Background: a worm wheel beside the upper arm of a robot turns the forearm through one shaft. Design the shaft. Positions along it are from the forearm's middle plane, plus toward the angle sensor.

Requirements:
- forearm block, aluminium, bore 17 mm, from −20 to 20, with one 5 mm parallel key;
- worm wheel, bore 17 mm, from −53 to −33, with one 5 mm key in line with the first;
- three bearings 17 × 26 × 5 mm, from −63 to −58, −31 to −26, and 24 to 29;
- a disc glued on, ending at 36;
- a sensor with a split, springy 6 mm shaft that enters the shaft's end by 8 mm and must turn with it without play;
- 31.5 N m at peak, with 1,260 N from the worm on the wheel;
- two a year.

All neighbours share a 17 mm bore, so the shaft is one diameter from −63 to 36, 99 mm long. I turn it from C45 on a centre, which keeps the three bearing places true to each other.

Two key seats, 5 wide, 3 deep and 20 long, are milled in one line at −43 and 0. The length is set by the forearm's soft aluminium. The key pushes with 31.5 / 0.0085 = 3,700 N on 15 mm of straight flank, 2 mm high: 124 MPa.

The shaft itself is lightly stressed. With one seat its torsional modulus is about 878 mm³, so 31,500 / 878 = 36 MPa. The wheel's force between its two bearings adds about 25 MPa of bending.

A hole in the plus end, 5.97 mm across and 10 deep, squeezes the sensor's split shaft. It needs no screw and has no play. Both ends have 0.5 mm chamfers for pressing the bearings on.

The model, in build123d:

```python
"""Elbow shaft."""

from collections import namedtuple
from build123d import *

BEARINGS = {"6004": (20, 42, 12), "6005": (25, 47, 12), "6803": (17, 26, 5), "6804": (20, 32, 7), "6810": (50, 65, 7),
            "6901": (12, 24, 6), "7001": (12, 28, 8), "7900": (10, 22, 6)}  # ISO 15: bore, outside, width
KEYS = {10: (3, 1.8), 14: (5, 3), 17: (5, 3), 20: (6, 3.5)}  # DIN 6885: shaft -> key's side, depth in the shaft
LEAD = 0.5  # lead-in chamfer
Stage = namedtuple("Stage", "module teeth helix centres face hub_d hub_l shaft keys bearing neck thread_l taper case_x depth thick bore cap_h cap_screws screws")
JOINT = Stage(module=1.25, teeth=40, helix=4.5, centres=33.1, face=12, hub_d=30, hub_l=20, shaft=17, keys=1, bearing="7900", neck=12.5, thread_l=24, taper=3,
              case_x=34, depth=51, thick=26, bore=56, cap_h=35, cap_screws=(14, 9.5), screws=[(-23, 22.5), (23, 22.5), (-31, -8), (31, -8)])
LONG_KEY_L = 20
JOINT_SPACER = 5
POT_SHAFT_D = 6
POT_SOCKET = 8
POT_BORE = POT_SHAFT_D - 0.03  # it springs the split shaft shut
ARM_TUBE = (40, 50)
ARM_PLATE_T = 5
ELBOW_DISC_T = 5


def on_face(points, z, down=False):
    """Places on a face at height z, looking up or down."""
    return [Location((x, y, z), (180 if down else 0, 0, 0)) for x, y in points]


TOP = (Align.CENTER, Align.CENTER, Align.MAX)


def bores(places, diameter, depth):
    with Locations(*places):
        Cylinder(diameter / 2, depth, align=TOP, mode=Mode.SUBTRACT)


def turned(*corners):
    """Half the section of a round piece, from (diameter, z) corners; a third number chamfers that corner."""
    with BuildSketch(Plane.XZ) as section:
        Polygon(*[(c[0] / 2, c[1]) for c in corners], align=None)
        for d, z, size in (c for c in corners if len(c) == 3):
            chamfer(section.vertices().sort_by_distance((d / 2, z, 0))[0], size)
    return section.sketch


def key_seats(shaft, *keys):
    """The outlines of DIN 6885 key seats on a shaft's +X side, from (middle, length); they lie on the seats' floor."""
    side, sunk = KEYS[shaft]
    with BuildSketch(Plane.YZ.offset(shaft / 2 - sunk)) as outlines:
        for middle, length in keys:
            with Locations((0, middle)):
                SlotOverall(length, side, rotation=90)
    return outlines.sketch


def joint_shaft(stage, start, end, *keys):
    """keys: (middle, length). A socket at its +Z end takes a potentiometer's shaft."""
    revolve(turned((0, start), (stage.shaft, start, LEAD), (stage.shaft, end, LEAD), (0, end)))
    for k in range(stage.keys):
        extrude(key_seats(stage.shaft, *keys).rotate(Axis.Z, 180 * k), amount=stage.shaft, mode=Mode.SUBTRACT)
    bores(on_face([(0, 0)], end), POT_BORE, POT_SOCKET + 2)


ARM_Z = ARM_TUBE[1] / 2
ELBOW_CASE = Pos(0, 0, -ARM_Z - ARM_PLATE_T - JOINT.thick / 2) * Rot(0, 0, -90)  # from the elbow's axis: worm in front, motor down
ELBOW_SEATS = [(ELBOW_CASE.position.Z, LONG_KEY_L), (0, LONG_KEY_L)]
ELBOW_END = ARM_Z + ARM_PLATE_T + 1 + ELBOW_DISC_T
ELBOW_START = ELBOW_CASE.position.Z - JOINT.hub_l / 2 - JOINT_SPACER - BEARINGS["6803"][2]

with BuildPart() as shaft:
    joint_shaft(JOINT, ELBOW_START, ELBOW_END, *ELBOW_SEATS)

result = shaft.part
```
